One half of the case for a pole of a 6 A, 415 V rail-mounted breaker. Poles stand at 18 mm pitch; the other half meets yours in the pole's middle plane. Places are (y, z) from the middle of the rail's face.

- Rail: IEC 60715, 35 mm.
- Pivot pins, 2 mm, ending 8 mm from the middle plane: handle (0, 62), contact lever (-10, 46).
- Rivets, 2 mm: (38.7, -1.2), (-38.7, 2.3), (±19, 61.3).
- Magnet yoke, 14.8 mm wide: y -1.5 to 18.5, z 29 to 44.
- Nine arc plates, 14.8 x 0.8 mm: y 4 to 19, from z 7.5 upward at 2.3 pitch.
- Arc runner, a live strip 6 x 1 mm under the arc plates: ends at y 19, underside at z 4.5.
- Wire clamps, 10 x 9 mm, at y ±35.3.
- A 2 mm trip bar passes through your flank into the next pole. It swings at radius 6.5 about the lever pin, from 20° above +y to 18° below.

The arc burns close to the earthed rail. 2,000 a year, plus 1,000 with a closed flank.

With 18 mm a pole and a yoke 14.8 mm wide, each flank can be only 1.5 mm thick: that leaves 0.1 mm beside the yoke. Glass-filled, flame-retardant PA6 gives such thin walls stiffness near an arc.

Everything stands on the flank and opens toward the joint, so the mould draws straight without slides. Shallow beds, 1.4 mm high, hold the edges of yoke and arc plates. Tapered bosses take the two pins. Collars round the rivets stand 1.2 mm into the other half and line the two up.

In the floor a lip reaches 2.5 mm across the joint. Without it the joint would be a straight path from the arc to the rail. A lip in the floor alone stops too soon: the wall from y 17.65 to 19.15, between the space behind the arc plates and the rail's edge, keeps a plain joint only 1.5 mm deep. Round such a lip's end it is 4.9 mm from the arc runner to the rail, where the lip itself gives 7 mm. So the lip turns down along the inside of that wall to z -2.8, 0.7 mm thick and again 2.5 mm across the joint. That gives 7 mm there too: 3.4 mm from the runner to the back of the lip's edge, and 3.6 mm from there back across the joint to the rail. I ask the designer of the other half to carry its groove down the same wall: from y 18.4 to the space behind the arc plates, down to z -3, and 2.6 mm deep from the joint. That leaves 0.75 mm of the wall behind the lip.

The trip bar's slot is a 2.6 mm wide arc, 0.3 mm clear on each side, and runs about 12° past the bar's travel at both ends. A separate core forms it. Leaving that core out gives the closed flank from the same mould.

The part in build123d (millimetres):

```python
"""Breaker cover."""

import math
from functools import cache
from build123d import *

FOOT = 17.65
FOOT_SLOT = 1.1
FOOT_HOOK = 15.5
FOOT_DEPTH = 4.5
DRAFT, SHUT_OFF = 0.5, 3  # lean of moulded faces, and of those beside which the mould's halves shut
POWER_CLAMP_W, POWER_CLAMP_L = 10, 9
FERRULE = 1.8
PLAY = 0.2
MODULE, NOSE = 18, 45  # DIN 43880
BREAKER_L, BREAKER_SHOULDER, BREAKER_H, BREAKER_SCREW_Y, BREAKER_WIRE_Z = 84, 50, 67, 35.3, 26
BREAKER_WELL = 7
HANDLE_Z = 62
HANDLE_THROW = 40
HANDLE_W = 7.6
HANDLE_T = 3.4
HANDLE_DRUM = 7.7
CLIP_W, CLIP_T = 12, 2
CLIP_LUG = (-22.7, -21.2)
CLIP_HEEL = FOOT + 0.5
CLIP_TRAVEL = 2.2
LOCKOUT_NOTCHES, FACE_GROOVE_Y = [(2, (0, BREAKER_H)), (4, (-14.5, BREAKER_H - 2))], -2.5  # length and place, in the flanks
POLE_WALL = 1.5
POLE_RIB = 1.3
POLE_PIN = 2
POLE_PIN_L = 16
HUB_D = 4.4
HUB_END = 5.9
RIVETS, RIVET_D, RIVET_SINK = [(38.7, -1.2), (-38.7, 2.3), (19, 61.3), (-19, 61.3)], 2, 1.5
POLE_FLOOR, POLE_LAP, LIP_LEG = 2.1, 2.5, 0.7  # the halves overlap in the floor and in the wall beside the rail's edge at +y: 7 of creepage from the arc runner to the rail
CRANK_R = 5.8
CRANK_ANGLE = 236
LINK_L = 9.3
LEVER_AT, LEVER_R, LEVER_X, LEVER_STOP_D = (-10, 46), 9, (1.1, 3.4), 2
RESET_THROW = 6  # degrees that the handle can go past OFF, to lift the link over its prop
ARM_SEAT = (-8.5, 2)
TRIP_ANGLE = 11
TRIP_BAR_R = 6.5
TRIP_BAR_ANGLE = 20
SOLENOID_AT = (-0.5, 38)
SOLENOID_L = 18
SOLENOID_TUBE = 8.3
POLE_PIECE_L = 7
POLE_PIECE_HEAD = (10, 0.8)
PLUNGER_L = 12
PLUNGER_STROKE = 2.5
YOKE_T = 1
YOKE_Z = (29, 44)
STRIP_W = 6
STRIP_T = 1.2
BIMETAL_Y = -22.5
CALIBRATION_Z, CALIBRATION_NUT_Y, KEY_HOLE = 8.5, -29.3, 3.2
TONGUE_KNEE = 27.5
TERMINAL_BEND_Z = 18.5
SPLITTER_Y, SPLITTER_T, SPLITTERS = (4, 19), 0.8, [7.5 + 2.3 * n for n in range(9)]
ARM_SPRING_D, ARM_SPRING_FITTED = 4, {1: 6, -1: 6.75}  # its length with the handle on (1) or off (-1)
TONGUE_Z = BREAKER_WIRE_Z + (FERRULE + STRIP_T) / 2
PLUNGER_END = POLE_PIECE_L + PLUNGER_STROKE + PLUNGER_L
SIDES = (1, -1)
CUT = Mode.SUBTRACT


def rect(w, l, at=(0, 0), r=0):
    with BuildSketch() as sketch:
        with Locations(at):
            RectangleRounded(w, l, r) if r else Rectangle(w, l)
    return sketch.sketch


def span(u0, u1, v0, v1):
    return rect(abs(u1 - u0), abs(v1 - v0), ((u0 + u1) / 2, (v0 + v1) / 2))


def disc(d, at=(0, 0)):
    with BuildSketch() as sketch:
        with Locations(at):
            Circle(d / 2)
    return sketch.sketch


def outline(points):
    points = list(points)
    if sum(a[0] * b[1] - b[0] * a[1] for a, b in zip(points, points[1:] + points[:1])) < 0:
        points.reverse()
    with BuildSketch() as sketch:
        Polygon(*points, align=None)
    return sketch.sketch


def mirrored(half):
    """A line of points, carried on by its mirror image in the upright axis."""
    return list(half) + [(-u, v) for u, v in reversed(half)]


def polar(r, angle, about=(0, 0)):
    return Vector(about) + Vector(r, 0).rotate(Axis.Z, angle)


def bearing(vector):
    return math.degrees(math.atan2(vector.Y, vector.X))


def spoke(start, end, w):
    """A bar with round ends."""
    start, end = Vector(start), Vector(end)
    with BuildSketch() as sketch:
        SlotCenterPoint((start + end) / 2, end, w)
    return sketch.sketch


def sector(inner, outer, start, end):
    with BuildSketch() as sketch:
        Circle(outer)
        Circle(inner, mode=CUT)
        add(outline([(0, 0), *(tuple(polar(2 * outer, angle))[:2] for angle in (start, end))]), mode=Mode.INTERSECT)
    return sketch.sketch


def merged(sketches, less=(), r=0):
    """Several sketches as one, with every corner that has room for it rounded to r."""
    with BuildSketch() as sketch:
        add(list(sketches))
        if less:
            add(list(less), mode=CUT)
        if r:
            ends = [(edge @ u, edge % u * (1 - 2 * u), edge.length) for edge in sketch.edges() if not edge.is_closed for u in (0, 1)]
            meets = [(v, *[(way, length) for at, way, length in ends if (at - v.center()).length < 1e-4][:2]) for v in sketch.vertices()]
            kinks = [(m[0], m[1][0].get_angle(m[2][0]), min(m[1][1], m[2][1])) for m in meets if len(m) == 3]
            fillet([v for v, angle, room in kinks if angle < 170 and 2.2 * r < room * math.tan(math.radians(angle / 2))], r)
    return sketch.sketch


def pad(sketches, start, end, plane=Plane.XY, draft=0, mode=Mode.ADD, blend=0):
    """Extrudes one sketch or several between two levels over a plane; draft narrows them toward the end, whose edges are rounded to `blend`."""
    solids = []
    for sketch in sketches if isinstance(sketches, list) else [sketches]:
        for face in sketch.faces():
            solid = Solid.extrude(face, (0, 0, abs(end - start)))
            if draft:
                solid = solid.draft(solid.faces() - solid.faces().filter_by(Plane.XY), Plane.XY, draft)
            if blend:
                solid = solid.fillet(blend, solid.edges().group_by(Axis.Z)[-1])
            solids.append(plane.offset(start).location * (solid if end > start else solid.mirror(Plane.XY)))
    add(solids, mode=mode)


def cut(sketches, start, end, plane=Plane.XY, draft=0, blend=0):
    pad(sketches, start, end, plane, draft, CUT, blend)


def crank_pin(on):
    return polar(CRANK_R, CRANK_ANGLE - on * HANDLE_THROW, (0, HANDLE_Z))


def link_angle(on):
    """Where the latched link meets the contact lever, seen from the lever's pin."""
    to_crank = crank_pin(on) - Vector(LEVER_AT)
    return bearing(to_crank) + math.degrees(math.acos((to_crank.length ** 2 + LEVER_R ** 2 - LINK_L ** 2) / (2 * to_crank.length * LEVER_R)))


LEVER_SWING = link_angle(1) - link_angle(-1)
LEVER_CAP = ARM_SEAT[1] + ARM_SPRING_FITTED[1] + 2
LEVER_STOP = Vector(LEVER_AT) + Vector(ARM_SEAT[0] - 0.7, LEVER_CAP + LEVER_STOP_D / 2).rotate(Axis.Z, -LEVER_SWING)


def pole_outline():
    end, nose = BREAKER_L / 2, NOSE / 2
    front = [(end, -FOOT_DEPTH), (end, BREAKER_SHOULDER - 2), (end - 1, BREAKER_SHOULDER), (nose + 1, BREAKER_SHOULDER), (nose, BREAKER_H - 2), (12, BREAKER_H - 2), (11, BREAKER_H)]
    recess = [(-CLIP_HEEL - CLIP_TRAVEL, -FOOT_DEPTH), (-CLIP_HEEL - CLIP_TRAVEL, -FOOT_SLOT), (-FOOT, -FOOT_SLOT), (-FOOT, 0),
              (FOOT, 0), (FOOT, -FOOT_SLOT), (FOOT_HOOK, -FOOT_SLOT), (FOOT_HOOK, -2.5), (FOOT - 0.6, -FOOT_DEPTH)]  # IEC 60715
    return merged([outline(mirrored(front) + recess)], [rect(1, 0.6, (FACE_GROOVE_Y, BREAKER_H))])


def pole_rooms():
    """The hollows of a pole between its walls, partitions and rivet bosses."""
    wall, rib, (lug, stop) = POLE_WALL, POLE_RIB, CLIP_LUG
    end, nose, roof, face = BREAKER_L / 2 - wall, NOSE / 2 - wall, BREAKER_SHOULDER - wall, BREAKER_H - wall
    near, far, cellar, seat = BREAKER_SCREW_Y - POWER_CLAMP_L / 2 - 0.2, BREAKER_SCREW_Y + POWER_CLAMP_L / 2 + 0.2, 17, lug - ARM_SPRING_FITTED[-1]
    front = [(end, cellar - rib), (near - rib, cellar - rib), (near - rib, roof), (nose + 1.1, roof), (nose + 0.1, face - 2), (11.1, face - 2), (10.1, face)]
    back = [(-end, 0.5), (-near, 0.5), (-near, 4.5), (stop + rib, 4.5), (stop + rib, POLE_FLOOR), (FOOT + wall, POLE_FLOOR), (FOOT + wall, wall - FOOT_DEPTH), (end, wall - FOOT_DEPTH)]
    rooms = [outline(mirrored(front) + back), span(seat, stop, -FOOT_SLOT, 4.5 - rib), *(span(side * near, side * far, cellar, roof) for side in SIDES)]
    nut_seat = [span(-near, rib - near, 4, cellar), span(-near, CALIBRATION_NUT_Y + 2.6 + rib, 4, CALIBRATION_Z + 2.8 + rib)]
    plunger_stop = rect(rib, SOLENOID_TUBE, (SOLENOID_AT[0] + PLUNGER_END + rib / 2, SOLENOID_AT[1]))
    lever_stop = spoke(LEVER_STOP, polar(3.8, 90 - LEVER_SWING, LEVER_STOP), LEVER_STOP_D)
    # The upright legs of both terminals are gripped, so that a screwdriver's push ends there
    back, low, high = TONGUE_KNEE + STRIP_T / 2, TERMINAL_BEND_Z + 1.5, TONGUE_Z - 2.7
    grips = [span(side * back, side * near, z - rib / 2, z + rib / 2) for side, z in ((-1, low), (-1, high), (1, SOLENOID_AT[1] + 3))]
    grips.append(span(STRIP_T - back, STRIP_T + rib - back, low - 0.7, high + 0.9))
    return merged(rooms, [*nut_seat, plunger_stop, lever_stop, *grips, *(disc(6.4, at) for at in RIVETS)], 0.5)


def pole_notches():
    """Mouths, vents behind the splitter plates, the clip's guide, and the window whose ends stop the handle: each at its floor, with its depth from the joint."""
    end = BREAKER_L / 2
    mouths = [span(side * (end + 1), side * (end - 3), BREAKER_WIRE_Z - 4.3, BREAKER_WIRE_Z + 4.3) for side in SIDES]
    vents = [rect(4, 1.2, (end - 1, z)) for z in (9, 12.5)]
    guide = span(-end - 1, -CLIP_HEEL - 1, -FOOT_SLOT - CLIP_T - 0.1, 0.1 - FOOT_SLOT)
    window = [disc(2 * HANDLE_DRUM + 0.3), *(Rot(0, 0, turn) * span(-HANDLE_T / 2, HANDLE_T / 2, 0, HANDLE_DRUM + 2) for turn in (HANDLE_THROW + RESET_THROW, -HANDLE_THROW))]
    return [(mouths + vents, POWER_CLAMP_W / 2), (guide, (CLIP_W + PLAY) / 2), (Pos(0, HANDLE_Z) * merged(window), HANDLE_W / 2 + 0.15)]


@cache
def pole_half():
    """The half of a pole's case toward -x, open at x = 0."""
    floor, rib, end, (front, axis) = POLE_WALL - MODULE / 2, POLE_RIB, BREAKER_L / 2, SOLENOID_AT
    pins, legs = [Vector(LEVER_AT), Vector(0, HANDLE_Z)], (front - YOKE_T, front + SOLENOID_L + YOKE_T)
    with BuildPart() as case:
        pad(pole_outline(), 0, -MODULE / 2, Plane.YZ, DRAFT)
        chamfer([edge for edge in case.faces().sort_by(Axis.X)[0].edges() if edge.center().Z > 1], 0.2)
        cut(pole_rooms(), 0, floor, Plane.YZ, DRAFT)
        cut([rect(length, 2, at) for length, at in LOCKOUT_NOTCHES], -MODULE / 2, 0.8 - MODULE / 2, Plane.YZ, SHUT_OFF)
        # Bosses of the two pins, tapered to enter the springs; guides of the clamps and of the clip's spring
        pad([disc(HUB_D, at) for at in pins], floor, -HUB_END - 0.1, Plane.YZ, 8)
        cut([disc(POLE_PIN + 0.05, at) for at in pins], 0, -POLE_PIN_L / 2 - 0.1, Plane.YZ)
        guides = [rect(rib, 26, (side * BREAKER_SCREW_Y + step, BREAKER_WIRE_Z + 6), 0.5) for side in SIDES for step in (-2.3, 2.3)]
        pad(guides, floor, -POWER_CLAMP_W / 2 - 0.1, Plane.YZ, 1)
        pad(rect(4, rib, (CLIP_LUG[0] - 3.3, 1.1), 0.5), floor, -ARM_SPRING_D / 2 - 0.1, Plane.YZ, 1)
        # Bed of the splitter plates and of the yoke, and the rib before the pole piece's head
        frame = [span(legs[0] - rib, legs[1] + rib, YOKE_Z[0] - rib, axis - 4), span(SPLITTER_Y[0] - rib, SPLITTER_Y[1] + rib, SPLITTERS[0] - 1.7, YOKE_Z[0])]
        beds = [span(legs[0] - 0.1, legs[1] + 0.1, *YOKE_Z), *(span(SPLITTER_Y[0] - 0.1, SPLITTER_Y[1] + 0.1, z - SPLITTER_T / 2, z + SPLITTER_T / 2 + 0.2) for z in SPLITTERS)]
        pad([merged(frame, beds), rect(SOLENOID_L - 4, rib, (sum(legs) / 2, YOKE_Z[0] + YOKE_T + 0.1 + rib / 2), 0.5)], floor, floor + 1.4, Plane.YZ)
        pad(rect(rib, 6, (legs[0] - POLE_PIECE_HEAD[1] - rib / 2, axis), 0.5), floor, -LEVER_X[1] - 0.1, Plane.YZ, DRAFT)
        # Seat of the calibration nut, and the way of its screw and key
        cut(rect(2.6, 5.6, (CALIBRATION_NUT_Y + 1.3, CALIBRATION_Z)), 0, floor, Plane.YZ, DRAFT)
        cut(disc(KEY_HOLE, (0, CALIBRATION_Z)), end, -BIMETAL_Y, Plane.XZ)
        # Notches, the tongues' slots and the screws' holes
        for notch, depth in pole_notches():
            cut(notch, -depth, 0, Plane.YZ, -SHUT_OFF)
        for side in SIDES:
            cut(rect(4, STRIP_T, (side * (TONGUE_KNEE + 2.5), TONGUE_Z)), 0, -STRIP_W / 2, Plane.YZ)
            cut(disc(BREAKER_WELL, (0, side * BREAKER_SCREW_Y)), BREAKER_SHOULDER, BREAKER_SHOULDER - 2)
        # Rivet holes
        cut([disc(RIVET_D + 0.3, at) for at in RIVETS], 0, -MODULE / 2, Plane.YZ, DRAFT)
        cut([disc(2 * RIVET_D, at) for at in RIVETS], -MODULE / 2, RIVET_SINK - MODULE / 2, Plane.YZ)
    return case.part


@cache
def make_breaker_end_cover():
    """Its closed flank is the breaker's right wall. Its spigots round the rivets set it on the shell."""
    with BuildPart() as cover:
        add(pole_half().mirror(Plane.YZ))
        pad([disc(2 * RIVET_D + 0.2, at) for at in RIVETS], 0, -1.2, Plane.YZ, 5)
        cut([disc(RIVET_D + 0.3, at) for at in RIVETS], 0, -1.2, Plane.YZ)
        # The lip turns down along the wall beside the rail's edge. Its bevel stays inside that wall's rounded corner, so that the mould draws straight
        wall, under, foot = FOOT + POLE_WALL, POLE_FLOOR / 2 + 0.05, POLE_WALL - FOOT_DEPTH + PLAY
        lip = [(-FOOT - 0.7, under), (-FOOT - 0.7, POLE_FLOOR), (wall - 0.6, POLE_FLOOR), (wall, POLE_FLOOR - 0.6), (wall, foot), (wall - LIP_LEG, foot), (wall - LIP_LEG, under)]
        pad(outline(lip), 0, -POLE_LAP, Plane.YZ, 1)
    return cover.part


def inner_half(half, side):
    """A half that faces another pole of its own breaker has a slot for the trip bar."""
    slot = merged([sector(TRIP_BAR_R - 1.3, TRIP_BAR_R + 1.3, TRIP_BAR_ANGLE - LEVER_SWING - TRIP_ANGLE - 12, TRIP_BAR_ANGLE + 13)], r=1)
    with BuildPart() as case:
        add(half)
        cut(Pos(*LEVER_AT) * slot, side * (MODULE / 2 - POLE_WALL), side * MODULE / 2, Plane.YZ)
    return case.part


@cache
def make_breaker_cover():
    return inner_half(make_breaker_end_cover(), 1)


result = make_breaker_cover()
```
